Cables for lamps, camera and a pressure sensor gather on a robot's deck and need a cover against hose jets. Take x from the centre line, y forward from the machine's middle and z from the ground. The deck's top is at z 355 and runs from y 202 to 610; its cable opening spans x ±80 and y 232 to 536. Separate plates will close the cover's two ends, and the front one carries a camera 44 mm across, centred at z 394. Above, a water nozzle swings past with its underside at z 450, and lamps stand at x ±161 and beyond. Three M16 × 1.5 cable glands enter from the sides at z 384: one on each side at y 460, towards the lamps, and one on the right at y 290, for the sensor. It bears no load but handling; 25 a year.

With the ends closed by other plates, the cover is a simple U: 5052 sheet, 4 mm thick, laser-cut, folded twice and welded to the deck. The inside radius of 5 mm is larger than the sheet's thickness, which suits the fold.

It is 190 mm wide and 349 mm long, from y 207 to 556, so it surrounds the cable opening and leaves its edges on solid deck. The top at z 430 is 14 mm above the camera's rim and 20 mm below the nozzle's path.

The three gland holes are tapped in the sheet, so no nuts are needed inside. Four millimetres give M16 × 1.5 only 2.7 turns; that holds a light cable, and sealant in the thread closes it against water. Thinner sheet would leave fewer turns still.

The model, in FreeCAD:

```python
"""Hood."""

import FreeCAD as App
import Part
from FreeCAD import Vector

GLAND_D = 16
GASKET_GAP = 2
SIDES = (-1, 1)  # left, right
BOX_T = 4
LAMP_Y = 450
HULL_TOP = 340
RIM_T = 10
RIM_TOP = HULL_TOP + RIM_T
DECK_Z = RIM_TOP + GASKET_GAP
DECK_T = 3
HOOD_X, HOOD_TOP, HOOD_R, HOOD_BACK, HOOD_FRONT = 95, 430, 5, 207, 556  # HOOD_FRONT lets the camera end behind the deck's front edge
HOOD_GLAND_Z, GAUGE_GLAND_Y = 384, 290


def drill(shape, places, d, depth):
    """Cut a hole at each (point, way), where way points out of the wall."""
    for point, way in places:
        shape = shape.cut(Part.makeCylinder(d / 2, depth, point, way.negative()))
    return shape


def u_section(half, back, tips, t):
    """A folded U: its outer back at one height, the tips of its legs at another."""
    inner = back + (t if tips > back else -t)
    points = [(-half, tips), (-half, back), (half, back), (half, tips), (half - t, tips), (half - t, inner), (t - half, inner), (t - half, tips)]
    return Part.Face(Part.makePolygon([Vector(x, 0, z) for x, z in points + points[:1]]))


def round_bends(shape, half, z, r):
    """Round the two long edges at x = -half and x = half, at height z."""
    edges = [e for e in shape.Edges if abs(abs(e.CenterOfMass.x) - half) < 0.01 and abs(e.CenterOfMass.z - z) < 0.01]
    return shape.makeFillet(r, edges)


section = u_section(HOOD_X, HOOD_TOP, DECK_Z + DECK_T, BOX_T)
section.translate(Vector(0, HOOD_BACK, 0))
hood = section.extrude(Vector(0, HOOD_FRONT - HOOD_BACK, 0))
hood = round_bends(hood, HOOD_X, HOOD_TOP, HOOD_R + BOX_T)
hood = round_bends(hood, HOOD_X - BOX_T, HOOD_TOP - BOX_T, HOOD_R)
hood = drill(hood, [(Vector(s * HOOD_X, LAMP_Y + 10, HOOD_GLAND_Z), Vector(s, 0, 0)) for s in SIDES], GLAND_D, BOX_T)
hood = drill(hood, [(Vector(HOOD_X, GAUGE_GLAND_Y, HOOD_GLAND_Z), Vector(1, 0, 0))], GLAND_D, BOX_T)

result = hood
Part.show(result)
```
